A cabinet's display leans back 30° from vertical, in front of a sheet wall. Design what carries it. Datum: the wall's front face and the top of its forward ledge; "ahead" and "below" are measured from these.

- The ledge takes two M4 screws from above, 70 mm either side of the middle, 11.2 ahead.
- The display's circuit board is fixed by four 2.9 mm screws from behind, 90 mm either side of the middle. The board's back there is 43.8 ahead and 18.4 below, and 70.8 ahead and 65.2 below.
- The housing's rear rim, 200 mm wide with a 2.5 mm wall, lies 4 mm behind the board's back and needs support.
- Behind the key row's middle, the board's back is 75.8 ahead and 73.9 below. A user may push the keys there with 50 N, square to the board.
- A cable plug enters the board's back on the middle line, 51.3 ahead and 31.4 below.
- The wall is pierced for air from 71 to 121 below, 90 mm either side of the middle: 5 mm square holes at a pitch of 6.5 mm.
- Indoors, out of sight. One a cabinet, 1,500 a year.

A push on the keys decides the shape. Hung from the ledge alone, a 1.2 mm plate 202 mm wide would bend about 2 mm at the key row, 89 mm from its fold: 50 × 89³ / (3 × 210,000 × 29). So the lower edge folds back into a level strut, 150 mm wide and 82 mm long, that ends at the wall and takes the 43 N horizontal part of the push. Its end meets a row of the wall's holes and bears on the 23 bars between them, with about 2 N on each.

The piece is galvanised DX51D, punched, embossed and folded twice. Its slanted face supports the housing's rim. Six embossed seats, 4 mm high, 7 mm across the top and 14 mm across the foot, reach forward to the board. Four have 3.2 mm holes for the screws. The other two have none; they stand behind the key row, 28 mm either side of the middle, so the board does not flex between its screws.

The housing limits the seats' width. The rim's inner face stands 97.5 mm from the middle. Screw seats 8 mm across the top, with 45° flanks, would have feet 16 mm across that reach 98 mm, and the rim would ride up on them by 0.5 mm. With 14 mm feet they reach 97 mm and clear the rim by 0.5 mm. The flanks are a little steeper for it, about 49°, so that the hollow behind the 7 mm top still takes a 5.6 mm screw head.

A 30 × 16 mm window lets the cable plug through.

The model, in FreeCAD:

```python
"""Display bracket.

The origin lies on the display's front plane, 38.2 ahead of the wall's front face and 13 above the ledge's top.
x runs across, y up the slanted face and z out of it, towards the user.
"""

from math import cos, radians, sin, tan

import FreeCAD as App
import Part
from FreeCAD import Vector

HEIGHT = 695
SHEET = 1.2
HEADER_Y = 57
HEADER_TOP = 682
M4_CLEAR = 4.5
SLANT = 30
BROW_Y = 20
PANEL_SIDE = -98
PANEL_LOW = -110
SCREEN_DEPTH = 5
LCD = (92, 70, 4)
LCD_GAP = 0.3
DISPLAY_PCB = 1.6
PCB_FRONT = -SCREEN_DEPTH - LCD_GAP - LCD[2]
KEYS = [*[(20 * i, -94, 13, 8) for i in range(-2, 3)], (72, -68, 13, 8), (72, -32, 13, 13)]
DISPLAY_SOCKET, KEY_RESTS = (0, -45), [(x, KEYS[0][1]) for x in (-28, 28)]
BOSS_D = 7
BOSS_FOOT = 14  # clears the housing's rim by 0.5
BOSS_H = 4
RIGHT = Vector(1, 0, 0)
SIGNS = (-1, 1)

DISPLAY = App.Placement(Vector(0, BROW_Y, HEIGHT), App.Rotation(RIGHT, 90 - SLANT))
DISPLAY_BOSSES = [(s * 90, y) for s in SIGNS for y in (-30, -84)]


def bent(path, span, t=SHEET):
    """Sheet with one bend to the left, that lies to the left of path, between two x coordinates."""
    start, bend, end = [Vector(span[0], *p) for p in path]
    a, b = [RIGHT.cross((q - p).normalize()) for p, q in ((start, bend), (bend, end))]
    inner = bend + (a + b) * (t / (1 + a.dot(b)))
    outline = Part.makePolygon([start, bend, end, end + b * t, inner, start + a * t, start])
    width = span[1] - span[0]
    sheet = Part.Face(outline).extrude(RIGHT * width)
    for corner, radius in ((inner, t), (bend, 2 * t)):
        middle = corner + RIGHT * (width / 2)
        edge = min(sheet.Edges, key=lambda e: e.CenterOfMass.distanceToPoint(middle))
        sheet = sheet.makeFillet(radius, [edge])
    return sheet


def cones(points, top):
    return [Part.makeCone(BOSS_FOOT / 2, BOSS_D / 2, BOSS_H, Vector(x, y, top - BOSS_H)) for x, y in points]


PANEL_DEPTH = DISPLAY_PCB + BOSS_H - PCB_FRONT
BOSS_TOP = PCB_FRONT - DISPLAY_PCB

to_local = DISPLAY.inverse()
_, y, z = to_local.multVec(Vector(0, HEADER_Y - 2, HEADER_TOP + SHEET))
knee, heel = y + (z + PANEL_DEPTH) * tan(radians(SLANT)), (PANEL_LOW - 3, -PANEL_DEPTH)
heel_height = DISPLAY.multVec(Vector(0, *heel)).z
_, *toe = to_local.multVec(Vector(0, HEADER_Y + SHEET, heel_height))

bracket = bent([(y, z), (knee, -PANEL_DEPTH), (PANEL_SIDE - 8, -PANEL_DEPTH)], (-101, 101))
# a strut takes a push on the keys to the wall
bracket = bracket.fuse(bent([(PANEL_SIDE, -PANEL_DEPTH), heel, toe], (-75, 75))).removeSplitter()

# screw holes in the flange on the ledge
brow = to_local.multVec(Vector(0, 47, HEADER_TOP + SHEET))
down = Vector(0, -cos(radians(SLANT)), -sin(radians(SLANT)))
bracket = bracket.cut([Part.makeCylinder(M4_CLEAR / 2, SHEET, brow + RIGHT * (s * 70), down) for s in SIGNS])

# embossed seats
seats = DISPLAY_BOSSES + KEY_RESTS
bracket = bracket.fuse(cones(seats, BOSS_TOP)).cut(cones(seats, BOSS_TOP - SHEET))
bracket = bracket.cut(
    [Part.makeCylinder(3.2 / 2, SHEET, Vector(x, y, BOSS_TOP - SHEET)) for x, y in DISPLAY_BOSSES]
)

# window for the display's socket
x, y = DISPLAY_SOCKET
bracket = bracket.cut(Part.makeBox(30, 16, SHEET, Vector(x - 30 / 2, y - 16 / 2, -PANEL_DEPTH - SHEET)))

result = bracket.removeSplitter()
Part.show(result)
```
